Beside a small toothed belt drive run loose sensor leads, and they must not get into it. The belt is 10 mm wide and stands 1.8 mm over its pulleys, one 46.6 mm in diameter and the other 22.7 mm, with centres 90.5 mm apart and 26 mm above a steel plate with M4 threads; a 28 mm hub and an 8 mm shaft enter from one side. The pulleys are 12 and 14 mm wide, the small one over its 27 mm flanges, and both shafts end 8 mm past the belt's middle plane, toward the leads. Measured from the belt's middle plane there is room for 10 mm toward the motor and 13 mm toward the leads, and a lid closes the space 60 mm above the plate. The guard has to come off upward with both pulleys in place; 20 are made a year.

Twenty pieces a year don't pay for a mould, and a box this narrow with slots in one wall would take several bends and welds in sheet. Sintered PA12 makes it in one piece, dyed black.

The hood is 139 long, 21.5 wide and 55.3 high, with 2 mm walls that leave a little over 2 mm above the belt. The wall on the motor's side has two slots, 31 and 11 wide, rounded at the shafts' height and open at the bottom. So the guard drops over hub and shaft from above and lifts off again without touching belt tension.

It carries no load beyond a lead leaning on it. Two ears, 4 thick, reach out at the ends where a driver gets at them from above, and each has a 4.5 hole for an M4 screw and washer.

CAD program (CadQuery, mm):

```python
"""Belt guard. z = 0 is the plate's top and x = 0 the large pulley's axis; the belt's middle plane lies at y = 442, with the motor toward -y."""

import cadquery as cq

THICK = 12.7
CLEAR = {3: 3.4, 4: 4.5, 5: 5.5, 6: 6.6, 8: 9, 10: 11, 12: 13.5}
SINK = 2
TABLE_TOP = 618
BLOCK_H = 36
CENTRE_H = 28
SHIFT_RAIL_Z = TABLE_TOP - SINK
FRAME_Z = SHIFT_RAIL_Z + BLOCK_H - SINK
FRAME_TOP = FRAME_Z + THICK
SCREW_Z = FRAME_TOP - SINK + CENTRE_H
BELT_CENTRES = 90.5
BELT_Y = 442
GUARD_X, GUARD_Y, GUARD_TOP, GUARD_WALL, GUARD_EAR = (-109, 30), (432.5, 454), 718, 2, 4
BELT_GUARD_SCREWS = [(GUARD_X[0] - 12, BELT_Y), (GUARD_X[1] + 12, BELT_Y)]


def block(x0, x1, y0, y1, z0, z1):
    return cq.Workplane("XY", origin=(x0, y0, z0)).box(x1 - x0, y1 - y0, z1 - z0, centered=False)


def make_belt_guard():
    (x0, x1), (y0, y1), top, wall, axis = GUARD_X, GUARD_Y, GUARD_TOP - FRAME_TOP, GUARD_WALL, SCREW_Z - FRAME_TOP
    part = block(x0, x1, y0, y1, 0, top).edges("|Y and >Z").fillet(3)
    ears = (
        cq.Workplane("XY", origin=((x0 + x1) / 2, BELT_Y, 0))
        .box(x1 - x0 + 40, 14, GUARD_EAR, centered=(True, True, False))
        .edges("|Z")
        .fillet(4)
    )
    part = part.union(ears).cut(block(x0 + wall, x1 - wall, y0 + wall, y1 - wall, 0, top - wall))
    for x, d in ((0, 31), (-BELT_CENTRES, 11)):
        slot = (
            cq.Workplane("XZ", origin=(0, y0 + wall, 0))
            .moveTo(x - d / 2, 0)
            .lineTo(x - d / 2, axis)
            .threePointArc((x, axis + d / 2), (x + d / 2, axis))
            .lineTo(x + d / 2, 0)
            .close()
            .extrude(wall)
        )
        part = part.cut(slot)
    screws = cq.Workplane("XY").pushPoints(BELT_GUARD_SCREWS).circle(CLEAR[4] / 2).extrude(GUARD_EAR)
    return part.cut(screws)


result = make_belt_guard()
```
